- A fixed hollow pivot in one cheek of a robot's wrist fork. The swinging hand turns on it, and a drive shaft passes through it.
- Datum: the cheek's outer face; depths run inward.
- Cheek: aluminium, 21 mm thick, bore 45.04 mm, three M4 threads on a 56 mm circle.
- Hand: a 45 mm bore bearing at depth 32 to 44, with a lip seal running at 24 to 32.
- Drive shaft: two 12 × 28 × 8 mm ball bearings, and a 24 × 7 mm seal between them. Its mitre gear has a 32 mm hub, whose back lies at depth 37 behind a 1 mm shim.
- A belt pulley starts 6 mm outside the cheek.
- Radial load from the hand: 5 kN at depth 38.
- Grease inside, a dry belt outside.
- 100 a year.

Everything here is concentric, so one turned sleeve does it all: journal for the hand, housing for the shaft's bearings and wall between grease and belt. C45 suits the seal's track and the overhung load.

The body is 45.01 mm in diameter and reaches 45 mm deep, 1 mm past the hand's bearing. Its last 9 mm form a skirt of 35 mm bore over the gear's hub, 1.5 mm clear all round, so gear and bearing can share the same depth.

The 5 kN acts 17 mm beyond the cheek. At the cheek's inner face, 85 N·m on a 45/24 mm ring gives about 10 MPa.

The shaft's bearings sit in 28.03 mm seats at depth 28 to 36 and at the outer end, bedded in retaining compound. The seal lies between them in a 24 mm bore. A 66 mm flange, 5 mm thick, takes the three screws and stays 1 mm short of the pulley.

The part in FreeCAD (millimetres):

```python
"""Trunnion cartridge. The hand's bearing sits on its inner end, and the lip seal outside that bearing runs on it. The cheek's outer face is z = 0; depths run toward -z."""

import math
import FreeCAD as App
import Part
from FreeCAD import Vector

BOND_GAP = 0.03
CHEEK = 70
TURN_MITRE_BACK = 33  # back: the mounting distance, from the cone's apex
TURN_MITRE_HUB = 32
TRUNNION_D = 45  # wider than its gear
TRUNNION_FLANGE = 66
TRUNNION_PCD = 56
TRUNNION_SKIRT = 9  # skirt: how far it reaches over the gear's hub
CARTRIDGE_T = 5
Z = Vector(0, 0, 1)
CLEAR = {4: 4.5}


def polar(r, angle):
    return r * math.cos(math.radians(angle)), r * math.sin(math.radians(angle))


def broken(profile, edge):
    """The profile with a chamfer on each square outside corner."""
    points = [Vector(r, 0, h) for r, h in profile]  # counterclockwise in (radius, height)
    out = []
    for a, b, c in zip(points[-1:] + points, points, points[1:] + points[:1]):
        into, away = (b - a).normalize(), (c - b).normalize()
        outside = into.cross(away).y < 0
        out += [b - into * edge, b + away * edge] if outside else [b]
    return out


def turned(profile, edge):
    """Revolves a (radius, height) profile about Z."""
    points = broken(profile, edge)
    half = Part.Face(Part.makePolygon(points + points[:1]))
    return half.revolve(Vector(0, 0, 0), Z, 360)


TIGHT = 0.01
SHIM_T, CARTRIDGE_SEAL = 1, (15, 24, 7)
CARTRIDGE_L = CHEEK - TURN_MITRE_BACK - SHIM_T

top = CARTRIDGE_T
bottom = -CARTRIDGE_L - TRUNNION_SKIRT
outer_r = (TRUNNION_D + TIGHT) / 2
flange_r = TRUNNION_FLANGE / 2
skirt_r = (TURN_MITRE_HUB + 3) / 2
seat_r = (28 + BOND_GAP) / 2
seal_r = CARTRIDGE_SEAL[1] / 2

sleeve = turned([
    (outer_r, bottom), (outer_r, 0),
    (flange_r, 0), (flange_r, top),
    (seat_r, top), (seat_r, top - 8),
    (seal_r, top - 8), (seal_r, 8 - CARTRIDGE_L),
    (seat_r, 8 - CARTRIDGE_L), (seat_r, -CARTRIDGE_L),
    (skirt_r, -CARTRIDGE_L), (skirt_r, bottom),
], edge=0.5)

cartridge_holes = []
for k in range(3):
    x, y = polar(TRUNNION_PCD / 2, 30 + 120 * k)
    cartridge_holes.append(Part.makeCylinder(CLEAR[4] / 2, CARTRIDGE_T + 2, Vector(x, y, -1)))

result = sleeve.cut(cartridge_holes)
Part.show(result)
```
